A round pin of 5.7 mm enters a copper socket and must receive 125 A through a springy lining. The lining sits in a seat 6.7 mm in diameter and 14.7 mm long, closed at the mouth by a lip of 6.1 mm, which is rolled in once the lining is in place, and at the back by a bore of 5.8 mm. The pin can stray sideways by 0.13 mm. The plug is drawn off by a finger grip that pulls beside the pins, which multiplies friction, so the lining may press on the pin with no more than about 10 N in all. It reaches 105 °C, lasts some 40 matings, and is needed 200,000 times a year.

With so little force allowed, I spread it over many soft strips. The band has thirteen, each 1 x 0.2 mm and about 13 mm long, bowed inward so that a nominal pin lifts them by 0.19 mm. Taken as held at one end and resting at the other, a strip presses with about 0.7 N, so the band with 9 N.

The strips grow from one ring, 1.5 mm wide, at one end only. Their free ends rest on the socket's wall and can slide along it as the pin flattens the bow. Stress is about 270 MPa, and 440 with the pin fully to one side, which spring-temper phosphor bronze bears.

A progressive die slots and bows the strip, then closes the ring with an open seam. It is left slightly large, so that it presses on its seat. Silver over nickel covers it. The price of thin bronze is resistance, so its heating at 125 A must be tested.

CAD program (CadQuery, mm):

```python
"""Crown band. A split ring with strips that bow inward and come back to rest on the socket's wall."""

from math import copysign, cos, radians, sin
import cadquery as cq

recess_d = 6.7
band_t = 0.2
band_ring = 1.5
band_r = 0.8
band_strips = 13
band_turn = 27.5
bow_w = 1
band_core = recess_d / 2 - band_r - band_t
band_flat, band_face = 2 * band_core * sin(radians(band_turn / 2)), band_core * cos(radians(band_turn / 2)) + band_r
band_runs = [band_flat, *[(band_turn, band_r), band_flat] * (band_strips - 1)]
bow_runs = [0.3, (3.9, 1), 6.2, (-8.1, 1), 6.2]  # grips a pin of 5.7 by 0.19 a side, with 0.7 N a strip; the pin can stray 0.13 there


def strip(plane, start, heading, runs, thick):
    """The section of a bent strip whose middle line leaves start at heading."""
    x, y = start
    a = radians(heading)
    middle = [(x, y, a)]
    x, y = x + runs[0] * cos(a), y + runs[0] * sin(a)
    middle.append((x, y, a))
    for (angle, radius), length in zip(runs[1::2], runs[2::2]):
        r = copysign(radius + thick / 2, angle)
        for _ in range(2):  # half the bend at a time
            b = a + radians(angle / 2)
            x, y, a = x + r * (sin(b) - sin(a)), y + r * (cos(a) - cos(b)), b
            middle.append((x, y, a))
        x, y = x + length * cos(a), y + length * sin(a)
        middle.append((x, y, a))

    right, left = [[(x - d * sin(a), y + d * cos(a)) for x, y, a in middle] for d in (-thick / 2, thick / 2)]
    section = cq.Workplane(plane).moveTo(*left[0])
    for side in (right, left[::-1]):
        section = section.lineTo(*side[0]).lineTo(*side[1])
        for mid, end, flat in zip(side[2::3], side[3::3], side[4::3]):
            section = section.threePointArc(mid, end).lineTo(*flat)
    return section.close()


first = -band_turn * (band_strips - 1) / 2
band = (
    strip("XY", (band_face + band_t / 2, -band_flat / 2), 90, band_runs, band_t)
    .extrude(band_ring)
    .rotate((0, 0, 0), (0, 0, 1), first)
)
bow = strip("XZ", (band_face + band_t / 2, band_ring), 90, bow_runs, band_t).extrude(bow_w / 2, both=True)
for n in range(band_strips):
    band = band.union(bow.rotate((0, 0, 0), (0, 0, 1), first + n * band_turn))

result = band
```
